The middle of a small servo motor's case holds the stator, carries about 108 W of heat away and joins two end pieces 154 mm apart. Measured from its front end, the steel stator pack (56 ± 0.04 mm across) lies from 18 to 108 mm and enters from the rear; a 2 × 5 mm radial pin at 100 mm, put in from below, clocks it and reaches in to 27 mm radius. The front piece has a 55 mm spigot and M3 screws at 31 × 55 mm, the rear one a 57.5 mm spigot and M3 screws at 32 × 56 mm, both wide × high; both spigots are 3 mm long and need a seal of 1 mm cord. A 54 mm brake fills the last 32 mm. M5 screws with 8.5 mm heads, on a 75 mm circle at the corners, are driven along the outside. The stator's torque reverses at 6 N m, the case reaches 114 °C, and the room is 75 mm square. Make 3,000 a year.

The M5 heads begin 33.2 mm from the axis, while the M3 threads need metal at 31.6 to 32.2 mm. A square of 64 mm with a relief along each corner serves both: the reliefs come in to 30.9 mm. That outline is constant over the length, so I extrude it in 6063-T6, which also conducts the heat well.

The bore steps up toward the rear: 55 mm, then 55.92 for the stator, then 57.5. So the warmed housing takes the pack from behind, down to a shoulder at 18 mm. The 0.08 mm of shrink gives good contact. At 114 °C about 0.06 mm of it is lost, and the smallest pack, of 55.96 mm, has only 0.04 mm to lose, so its grip goes altogether. The pin therefore sits in a tight 1.98 mm hole and must take the whole 6 N m alone: about 220 N at 27.5 mm radius, or 70 MPa of shear, which a steel pin bears. The thinnest wall at the stator is 2.9 mm.

A rebate of 1.3 × 0.8 mm at each end holds the seal's cord. Each end has four M3 threads, 10 mm deep.

The part in FreeCAD (millimetres):

```python
"""Housing. z runs from its front end to the rear, and y points up.

Names that end in _X are stations from a face that lies FLANGE_T ahead of the front end.
"""

import FreeCAD as App
import Part
from FreeCAD import Vector
from math import atan2, cos, degrees, hypot, radians, sin, tan

M3 = 3
M3_PITCH = 0.5
TAP_RUNOUT = 2  # drilled past the thread
FLANGE_T = 9
CASE_SCREW_PITCH = (31, 55)
FRONT_SPIGOT_D = 55
REAR_SPIGOT_D = 57.5
BODY_W, RELIEF_AT, RELIEF_R, EDGE_R = 64, 19.5, 8, 1.5  # corner reliefs clear the M5 screws and their key
SEAM_X = 163
BODY_L = SEAM_X - FLANGE_T
REAR_SCREW_PITCH, CASE_THREAD = (32, 56), 10
CASE_GROOVE_W = 1.3
CASE_GROOVE_DEPTH = 0.8
SHEET, SHEETS, STACK_X = 0.5, 180, 27
STACK_L = SHEET * SHEETS
STACK_END_X = STACK_X + STACK_L
STATOR_D = 56
SHRINK_FIT = 0.08
PIN_D = 2
PIN_FIT = 0.02
PIN_ANGLE = 270
PIN_X = STACK_END_X - 8


def polar(radius, angle):
    return radius * cos(radians(angle)), radius * sin(radians(angle))


def turned(point, angle):
    return polar(hypot(*point), degrees(atan2(point[1], point[0])) + angle)


def rounded_outline(corners):
    """A face through (x, y, corner radius) points."""
    points = [Vector(x, y, 0) for x, y, radius in corners]
    arcs = []
    for i, (x, y, radius) in enumerate(corners):
        point = points[i]
        back = (points[i - 1] - point).normalize()
        ahead = (points[(i + 1) % len(points)] - point).normalize()
        half = back.getAngle(ahead) / 2
        inward = (back + ahead).normalize()
        reach = radius / tan(half)
        arcs.append((point + back * reach, point + inward * (radius / sin(half) - radius), point + ahead * reach))
    edges = []
    for i, arc in enumerate(arcs):
        edges.append(Part.LineSegment(arcs[i - 1][2], arc[0]).toShape())
        edges.append(Part.Arc(*arc).toShape())
    return Part.Face(Part.Wire(edges))


def half_section(corners):
    """A face in the XZ plane, through (radius, z) points, to revolve."""
    points = [Vector(radius, 0, z) for radius, z in corners]
    return Part.Face(Part.makePolygon(points + points[:1]))


def tapped_hole(size, pitch, depth):
    """The room of a blind tapped hole, from z = 0 upward."""
    core, drilled = (size - pitch) / 2, depth + TAP_RUNOUT
    section = half_section([(0, 0), (size / 2, 0), (size / 2, depth), (core, depth), (core, drilled), (0, drilled + core * tan(radians(20)))])
    return section.revolve(Vector(0, 0, 0), Vector(0, 0, 1), 360)


def body_corners():
    """Outline of the body: a square with a round relief along each corner."""
    side, at = BODY_W / 2, RELIEF_AT
    corner = [(side, at, EDGE_R), (at, at, RELIEF_R), (at, side, EDGE_R)]
    return [(*turned(c[:2], 90 * k), c[2]) for k in range(4) for c in corner]


def housing_bore():
    """(radius, z) through the housing from its front end."""
    front, rear, seat, c = FRONT_SPIGOT_D / 2, REAR_SPIGOT_D / 2, (STATOR_D - SHRINK_FIT) / 2, 0.3
    shoulder, seat_end = STACK_X - FLANGE_T, STACK_END_X - FLANGE_T
    groove = CASE_GROOVE_DEPTH
    return [
        (front + CASE_GROOVE_W, 0), (front + CASE_GROOVE_W, groove), (front + c, groove), (front, groove + c), (front, shoulder),
        (seat, shoulder), (seat, seat_end), (rear, seat_end + 2),
        (rear, BODY_L - groove - c), (rear + c, BODY_L - groove), (rear + CASE_GROOVE_W, BODY_L - groove), (rear + CASE_GROOVE_W, BODY_L)]


housing = rounded_outline(body_corners()).extrude(Vector(0, 0, BODY_L))
bore = half_section([(0, 0), *housing_bore(), (0, BODY_L)])
housing = housing.cut(bore.revolve(Vector(0, 0, 0), Vector(0, 0, 1), 360))

hole = tapped_hole(M3, M3_PITCH, CASE_THREAD)
front_end = App.Placement()
rear_end = App.Placement(Vector(0, 0, BODY_L), App.Rotation(Vector(1, 0, 0), 180))
for end, pitch in ((front_end, CASE_SCREW_PITCH), (rear_end, REAR_SCREW_PITCH)):
    for x in (-pitch[0] / 2, pitch[0] / 2):
        for y in (-pitch[1] / 2, pitch[1] / 2):
            place = end * App.Placement(Vector(x, y, 0), App.Rotation())
            housing = housing.cut(hole.transformed(place.toMatrix()))

pin_hole = Part.makeCylinder((PIN_D - PIN_FIT) / 2, BODY_W, Vector(0, 0, PIN_X - FLANGE_T), Vector(*polar(1, PIN_ANGLE), 0))
housing = housing.cut(pin_hole)

result = housing
Part.show(result)
```
